Two motorised lens carriages face each other inside this main housing of a laser cutting head. From the beam axis and the underside: each drive comes on a plate 81.8 wide, 170 tall and 13 thick, one from the left and one from the right, centred at z = 96, with its inner face 35 from the axis. The carriages are 62 wide and sweep z = 15.5 to 176.5. Flat blocks close the housing at z = 0 and z = 192. The lower stack hangs on four M4 screws at (±41, ±30) and pulls with 6.2 kN when gas is on; the top block uses four M4 at (±12, ±24). Nitrogen at 25 bar must pass from top to bottom at (−23, 41). The machine face is at y = 50, with M6 screws at x = ±56, z = 154. Two circuit boards and a sealed cover mount on the front at y = −48. Two M5 sensors reach the chamber from there, at x = ±12, z = 50. A cover 15 thick goes over each drive's motor, on four M3 at y = −44 and 45, z = 72 and 120. We need 400 a year.

Everything in the beam path refers to this piece, so it is one block of 6061-T6, squared and milled from all six sides. At 400 a year a casting would need a tool and still have every seat machined.

The chamber, 64.6 wide and 162.4 tall, is opened from both sides. Each cutter then reaches only 48 mm deep, with 6.6 mm corner radii. It leaves the carriages 1.3 mm at each side, and at least 0.7 mm at the ends and in the corners. Around it, 13 mm deep recesses take the plates flush.

The gas way is a 10 mm hole drilled from both ends to meet halfway, since it is 192 mm long. It keeps 3.7 mm of wall to the chamber, where 25 bar causes about 2.5·10/(2·3.7) = 3.4 MPa. Its thinnest wall is 1.2 mm, at the tips of two screw holes for the left plate, at z = 36 and 156. The same sum gives about 2.5·10/(2·1.2) = 10 MPa there, which 6061-T6 carries easily.

The front wall is 15.7 mm thick and takes the threads for boards, sensors and cover. Ears 9 mm thick carry the machine screws. Two shallow notches in the front let the cables in under the cover.

The model, in CadQuery:

```python
"""Zoom housing."""

import cadquery as cq

PITCH = {3: 0.5, 4: 0.7, 5: 0.8}  # ISO 261, coarse
CLEAR = {6: 6.6}  # ISO 273, medium
POINT = 0.6  # height of a 118 degree drill point over its radius
LEAD_IN = 0.3
DOWEL, DOWEL_LENGTH = 4, 10
PIN, PIN_LENGTH = 2.5, 6  # small dowels


def corners(u, v):
    return [(s * u, t * v) for t in (-1, 1) for s in (-1, 1)]


def pairs(*points):
    return [(s * u, v) for u, v in points for s in (-1, 1)]


def hole_shape(*steps, lead_in=0):
    """A stepped hole down from the origin; a step is (diameter, depth), and all but the first end in a drill point."""
    (d, top), *drills = steps
    outline = [(0, 0), (d / 2 + lead_in, 0)]
    if lead_in:
        outline.append((d / 2, -lead_in))
    outline.append((d / 2, -top))
    for (d, depth), (narrower, _) in zip(drills, [*drills[1:], (0, 0)]):
        outline += [(d / 2, -top), (d / 2, -depth)]
        top = depth + POINT * (d - narrower) / 2
    outline.append((0, -top))
    return cq.Workplane("XZ").polyline(outline).close().revolve(360, (0, 0, 0), (0, 1, 0)).val()


def tapped(d, depth, *drills):
    """A tapped hole with its pilot hole."""
    return hole_shape((d, depth), (round(d - PITCH[d] + 0.01, 1), depth + 2 * PITCH[d]), *drills)


def reamed(d, depth, lead_in=0):
    """A reamed hole with its pilot hole."""
    return hole_shape((d, depth), (round(d - 0.2, 1), depth + 0.6), lead_in=lead_in)


def holes(face, points, shape):
    return face.pushPoints(points).eachpoint(lambda loc: shape.moved(loc), True)


def threads(face, d, length, points, grip):
    depth = round(length - grip + 1.5 * PITCH[d] + 0.04, 1)
    return holes(face, points, tapped(d, depth))


SEAT = 35  # the distance from the beam axis to a plate's inner face
CHAMBER_HALF, PLATE_PINS = 32.3, [(37.5, -20), (-37.5, 20)]
BOARD_POINTS = corners(14.5, 28.5)

HALF = 48
REAR = 50
CENTRING_BLOCK, WINDOW_BLOCK, INSULATOR, BOTTOM_PLATE, TOP_BLOCK = 30, 27, 1, 18, 28
LOWER_STACK = CENTRING_BLOCK + WINDOW_BLOCK + INSULATOR + BOTTOM_PLATE
EAR_Y = 41
EAR_X = 64
LUG_X = 56
GALLERY = (-23, 41)
DUCT_X = 28.5
NOTCH = (9, 2.5)
NOTCH_RUN_OUT = 7
CONTROL_X = 26
STACK_DOWELS = [(42, 17), (-42, -17)]
STACK_BOLTS = (4, 75, corners(41, 30), LOWER_STACK - 7.5)

TOP_DOWELS = [(40, 5), (-40, -22)]
ZOOM_HEIGHT = 192
ZOOM_FRONT = -48
WAIST_HALF = 63
WAIST_HIGH = 143
ZOOM_DRIVE_Z = ZOOM_HEIGHT / 2
CHAMBER_HALF_HEIGHT = 81.2
SIDE_PLATE = (EAR_Y - 0.1, 85)
ZOOM_BOARDS = [(x, 112) for x in (-19, 19)]
ZOOM_PROBES = pairs((12, 50))
ZOOM_EARS = pairs((LUG_X, 154))
ZOOM_TOP_BOLTS = (4, 30, corners(12, 24), TOP_BLOCK - 4.5)
ZOOM_COVER_BOLTS = (4, 16, pairs((42, 6), (42, 186)), 9)
SIDE_PLATE_BOLTS = (3, 12, corners(37.2, 60), HALF - SEAT - 5.5)
SIDE_COVER_BOLTS = (3, 16, [(y, z) for y in (-44, 45) for z in (-24, 24)], WAIST_HALF - HALF - 4)
ROOM_LOW, ROOM_HIGH = 11, 181

top = cq.Workplane("XY", origin=(0, 0, ZOOM_HEIGHT))
bottom = cq.Workplane(cq.Plane((0, 0, 0), (1, 0, 0), (0, 0, -1)))  # its y axis points to the front
front = cq.Workplane("XZ", origin=(0, ZOOM_FRONT, 0))
rear = cq.Workplane("XZ", origin=(0, REAR, 0))

# block with ears
ears = (
    cq.Workplane("XY")
    .box(2 * EAR_X, REAR - EAR_Y, ZOOM_HEIGHT - WAIST_HIGH - 0.5, centered=(True, False, False))
    .translate((0, EAR_Y, WAIST_HIGH + 0.5))
)
housing = (
    cq.Workplane("XY")
    .box(2 * HALF, REAR - ZOOM_FRONT, ZOOM_HEIGHT, centered=(True, False, False))
    .translate((0, ZOOM_FRONT, 0))
    .union(ears)
)

# chamber, open to both sides
chamber = (
    cq.Workplane("XY")
    .box(2 * HALF, 2 * CHAMBER_HALF, 2 * CHAMBER_HALF_HEIGHT)
    .edges("|X")
    .fillet(6.6)
    .translate((0, 0, ZOOM_DRIVE_Z))
)
housing = housing.cut(chamber)

# seats of the side plates, and the holes of the sides
for side in (1, -1):
    seat = cq.Workplane(cq.Plane((side * SEAT, 0, ZOOM_DRIVE_Z), (0, 1, 0), (side, 0, 0)))
    face = cq.Workplane(cq.Plane((side * HALF, 0, ZOOM_DRIVE_Z), (0, 1, 0), (side, 0, 0)))
    recess = (
        seat.rect(2 * (SIDE_PLATE[0] + 0.1), 2 * (SIDE_PLATE[1] + 0.1))
        .extrude(HALF - SEAT)
        .edges("|X")
        .fillet(7)
    )
    housing = (
        housing.cut(recess)
        .cut(threads(seat, *SIDE_PLATE_BOLTS))
        .cut(holes(seat, PLATE_PINS, reamed(PIN + 0.02, PIN_LENGTH / 2 + 0.3)))
        .cut(threads(face, *SIDE_COVER_BOLTS))
    )

# the two ways of the harnesses, in the face that the front cover lies on
for x, z0, z1 in (
    (CONTROL_X, ROOM_HIGH - NOTCH_RUN_OUT, ZOOM_HEIGHT + 5),
    (DUCT_X, -5, ROOM_LOW + NOTCH_RUN_OUT),
):
    notch = (
        cq.Workplane("XY")
        .box(NOTCH[0], NOTCH[1], z1 - z0, centered=(True, False, False))
        .edges("|Y")
        .fillet(3.4)
        .translate((x, ZOOM_FRONT, z0))
    )
    housing = housing.cut(notch)

# beam openings, gallery and ear holes
housing = (
    housing.cut(top.circle(32 / 2).extrude(-16))
    .cut(bottom.circle(44 / 2).extrude(-16))
    .cut(top.pushPoints([GALLERY]).circle(10 / 2).extrude(-ZOOM_HEIGHT))
    .cut(rear.pushPoints(ZOOM_EARS).circle(CLEAR[6] / 2).extrude(REAR - EAR_Y))
)

# threads
housing = (
    housing.cut(threads(bottom, *STACK_BOLTS))
    .cut(threads(top, *ZOOM_TOP_BOLTS))
    .cut(threads(front, *ZOOM_COVER_BOLTS))
    .cut(holes(front, ZOOM_PROBES, tapped(5, 5.5, (3, 16))))
)
board_points = [(x + u, z + v) for x, z in ZOOM_BOARDS for u, v in BOARD_POINTS]
housing = housing.cut(holes(front, board_points, tapped(3, 5.5)))

# dowel holes
dowel_hole = reamed(DOWEL + 0.02, DOWEL_LENGTH / 2 + 0.5, LEAD_IN)
housing = housing.cut(holes(top, TOP_DOWELS, dowel_hole)).cut(
    holes(bottom, [(x, -y) for x, y in STACK_DOWELS], dowel_hole)
)

result = housing
```
